- Front cover of a robot hand's lower palm. It closes the drives in and backs a bonded silicone cushion (x −36 to 34, z 76 to 143.5) against which 5 kg objects are gripped.
- Datum: wrist axis z, from the mounting face; x to the thumb, y to the back.
- Frame plate behind, y −4 to 0: flat edges at x ±28.5 (z 60) and ±39 (z 117.5), each with an M2 thread at y −2.
- Cuff round the wrist: bore 64.1, top at z 60. Three of its M2 screws enter this cover at z 53, at 210°, 270° and 330°.
- Thumb turntable, 39 diameter, turns about a y axis at x 17.3, z 94. Its fixed housing, 41 diameter, starts at y −23.3.
- Neighbouring covers meet it at y 1 and z 122.5.
- Stay within 95 wide and y −36; drives fill the inside.
- 400 a year, dry indoor use.

The inside is full of drives, so the skin should be thin and sculpted, and at 400 a year it doesn't earn a die. I mill it from 6061 outside and inside.

The wall is 1.5 mm, but 2.8 mm round the wrist, where the three cuff screws need thread. Inside, flat lands at x ±28.5 and ±39 bear on the frame's edges, so the four countersunk side screws pull metal against metal and not against a curved skin.

The turntable gets a 40 mm opening, 0.5 mm clear all round, widened to 41.6 mm behind for its housing. The palm's surface falls away there, so a raised rim keeps the opening's edge level with the turntable.

The cushion lies in a recess 0.7 mm deep, which leaves 0.8 mm of wall under it. The recess is 0.4 mm larger all round than the cushion, which leaves room for the cutter's radius.

CAD program (CadQuery, mm):

```python
"""Palm shell."""

import math
import cadquery as cq

CLEAR = {1.6: 1.7, 2: 2.2, 2.5: 2.7, 3: 3.4}
SINK_D = 4.6
WRIST_D = 64
CUFF_D = 69.5
CUFF_Z = (22, 60)
CUFF_SCREW_Z, CUFF_SCREW_ANGLES = 53, (210, 270, 330)
PALM = [
    (30, -32, 32, -32, 32, 2, 2, 2),
    (62, -32, 32, -32, 32, 2, 2, 2),
    (68, -32.4, 33.6, -31, 31, 2.05, 2.3, 2.1),
    (74, -34, 38.6, -29.8, 29.6, 2.2, 3, 2.4),
    (82, -37.4, 42.3, -28.6, 28, 2.4, 4.5, 3),
    (94, -40.5, 43.2, -28, 26.5, 2.7, 5.5, 3.8),
    (106, -42, 43, -27.5, 25.5, 2.9, 5, 4.6),
    (116, -42.3, 42.4, -26, 25, 3.1, 4.4, 5.4),
    (126, -41.4, 41.6, -23, 25, 3.4, 4.4, 6),
    (136, -39.4, 40.6, -20.5, 25, 3.6, 5, 6),
    (146, -36.8, 39.4, -17.5, 23.5, 4, 5.5, 6),
    (156, -34, 37.5, -13, 21, 4, 5.5, 6),
]
WALL, WRIST_WALL, SHELL_FOOT = 1.5, 2.8, 47
SEAM_Y, SEAM_Z, SEAM_GAP = 1, 122.5, 0.2
SIDE_SCREW_Z = 117.5
WRIST_SCREW_Z = CUFF_Z[1]  # half under the cuff's rim
PALM_PAD = [(-19.5, 76.3), (-26.2, 78.1), (-30.5, 84.3), (-33.6, 94.5), (-35.1, 105.2), (-35.7, 115.6), (-35.3, 124.3), (-32.5, 131.5), (-25, 136),
            (-16, 139), (2.5, 142.7), (22, 143.5), (31, 140.5), (34, 132), (32.5, 122.5), (27, 119), (16.3, 118.6), (5.8, 115.5), (-2, 108.9),
            (-6.7, 100), (-9.3, 87.7), (-13, 79.6)]  # fmt: skip
PAD_SUNK = 0.7
PAD_PLAY = 0.4  # room for the cutter's radius round a recess
FRAME_T = 4
FRAME_HALF = 39
TABLE_AT, TABLE_D = (17.3, 94), 39
TABLE_LAND = [(19, -26.8), (22.4, -26.8), (23.9, -25.2), (23.9, -22), (19, -22)]  # raised rim of the palm over the turntable: radius, y
TABLE_LAND_ROUND = 1.5
TABLE_BEARING_Y = -23.3


def patch(points, play):
    """The points of a clockwise outline, moved outward."""
    spots = [cq.Vector(*p) for p in points]
    moved = []
    for a, p, b in zip(spots[-1:] + spots[:-1], spots, spots[1:] + spots[:1]):
        outward = cq.Vector(a.y - b.y, b.x - a.x).normalized()
        moved.append((p.x + outward.x * play, p.y + outward.y * play))
    return moved


def even_rows(rows, count):
    """Rows at even steps, on curves that pass through the given ones and never overshoot them."""
    steps = [math.hypot(b[0] - a[0], max(abs(v - u) for u, v in zip(a[1:5], b[1:5]))) for a, b in zip(rows, rows[1:])]
    rates = [[(v - u) / h for u, v in zip(a, b)] for a, b, h in zip(rows, rows[1:], steps)]
    slopes = [rates[0], *([2 * p * q / (p + q) if p * q > 0 else 0 for p, q in zip(a, b)] for a, b in zip(rates, rates[1:])), rates[-1]]
    for i in range(count):
        s, k = i * sum(steps) / (count - 1), 0
        while k < len(steps) - 1 and s > steps[k]:
            s, k = s - steps[k], k + 1
        t, h = s / steps[k], steps[k]
        weights = ((1 + 2 * t) * (1 - t) ** 2, t * t * (3 - 2 * t), t * (1 - t) ** 2 * h, t * t * (t - 1) * h)
        yield [sum(w * v for w, v in zip(weights, values)) for values in zip(rows[k], rows[k + 1], slopes[k], slopes[k + 1])]


def section(z, x0, x1, y0, y1, front_left, front_right, back):
    """An outline across z; a fullness of 2 is an ellipse and 6 nearly square."""
    points, count = [], 32
    for k in range(count):
        angle = math.radians(45 + 360 * k / count)
        u, v = -math.sin(angle), math.cos(angle)
        n = back if v > 0 else front_left if u < 0 else front_right
        r = (abs(u) ** n + abs(v) ** n) ** (-1 / n)
        points.append(cq.Vector((x0 + x1 + (x1 - x0) * r * u) / 2, (y0 + y1 + (y1 - y0) * r * v) / 2, z))
    return cq.Wire.assembleEdges([cq.Edge.makeSpline(points, periodic=True, parameters=list(range(count + 1)))])


def lofted(rows, insets, count):
    """A smooth solid through the rows, each drawn in by its inset."""
    drawn = []
    for k, (row, inset) in enumerate(zip(rows, insets)):
        a, b = rows[max(k - 1, 0)], rows[min(k + 1, len(rows) - 1)]
        lean = [0 if row[i] in (a[i], b[i]) else min(abs(b[i] - a[i]) / (b[0] - a[0]), 1) for i in range(1, 5)]
        drawn.append((row[0], *(v + way * inset * math.hypot(1, s) for v, s, way in zip(row[1:5], lean, (1, -1, 1, -1))), *row[5:]))
    return cq.Workplane(obj=cq.Solid.makeLoft([section(*row) for row in even_rows(drawn, count)]))


def palm_body(inset=0, wrist_inset=None):
    return lofted(PALM, [wrist_inset if wrist_inset and k < 2 else inset for k in range(len(PALM))], 34)


def side_screws(y, z):
    """The two screws that hold a shell at that height, sunk to its flanks."""
    row = min(even_rows(PALM, 221), key=lambda r: abs(r[0] - z))
    return [((round(x - side * 0.2, 1), y, z), side) for x, side in ((row[1], -1), (row[2], 1))]


SHELL_SCREWS = side_screws(-FRAME_T / 2, SIDE_SCREW_Z) + side_screws(-FRAME_T / 2, WRIST_SCREW_Z)
WRIST_LAND = WRIST_D / 2 - WRIST_WALL - 0.7

# Flat lands inside bear on the frame.
lands = [(WRIST_LAND, 40), (WRIST_LAND, WRIST_SCREW_Z + 2.5), (FRAME_HALF, 72), (46, 78), (46, 98), (FRAME_HALF, 113), (FRAME_HALF, 160)]
room = palm_body(WALL, WRIST_WALL).intersect(
    cq.Workplane("XZ").polyline(lands + [(-x, z) for x, z in reversed(lands)]).close().extrude(200, both=True)
)

seam_y, seam_z = SEAM_Y - SEAM_GAP / 2, SEAM_Z - SEAM_GAP / 2
quarter = (
    cq.Workplane("XY")
    .box(100, seam_y + 50, seam_z - SHELL_FOOT, centered=(True, False, False))
    .translate((0, -50, SHELL_FOOT))
)
shell = palm_body().intersect(quarter, clean=False).cut(room, clean=False)

for (x, y, z), side in SHELL_SCREWS:
    plane = cq.Plane(origin=(x + side, y, z), xDir=(0, 1, 0), normal=(side, 0, 0))
    shell = shell.copyWorkplane(cq.Workplane(plane)).cskHole(CLEAR[2], SINK_D + 2, 90, depth=6, clean=False)

sunk_body = palm_body(PAD_SUNK)
pad = (
    cq.Workplane("XZ", origin=(0, -8, 0))
    .spline(patch(PALM_PAD, PAD_PLAY), periodic=True)
    .close()
    .extrude(32)
    .cut(sunk_body)
)
shell = shell.cut(pad, clean=False)

for angle in CUFF_SCREW_ANGLES:
    u, v = math.cos(math.radians(angle)), math.sin(math.radians(angle))
    plane = cq.Plane(origin=(CUFF_D / 2 * u, CUFF_D / 2 * v, CUFF_SCREW_Z), xDir=(0, 0, 1), normal=(u, v, 0))
    shell = shell.copyWorkplane(cq.Workplane(plane)).hole(2, 8, clean=False)

# Where the palm falls away over the turntable, a rim stays level with it; it fades out toward the thumb.
land = (
    cq.Workplane("XY")
    .polyline(TABLE_LAND)
    .close()
    .revolve(360, (0, 0, 0), (0, 1, 0))
    .edges(cq.selectors.RadiusNthSelector(1))
    .fillet(TABLE_LAND_ROUND)
    .intersect(cq.Workplane("XY").polyline([(-30, -30), (-30, -20), (26, -20), (-2, -30)]).close().extrude(30))
    .translate((TABLE_AT[0], 0, TABLE_AT[1]))
    .cut(sunk_body)
)

table_hole = cq.Workplane("XZ", origin=(0, -20, 0)).center(*TABLE_AT).circle((TABLE_D + 1) / 2).extrude(20)
# room for the thumb housing
housing_room = cq.Workplane("XZ").center(*TABLE_AT).circle((TABLE_D + 2.6) / 2).extrude(0.2 - TABLE_BEARING_Y)

result = shell.union(land).cut(table_hole).cut(housing_room)
```
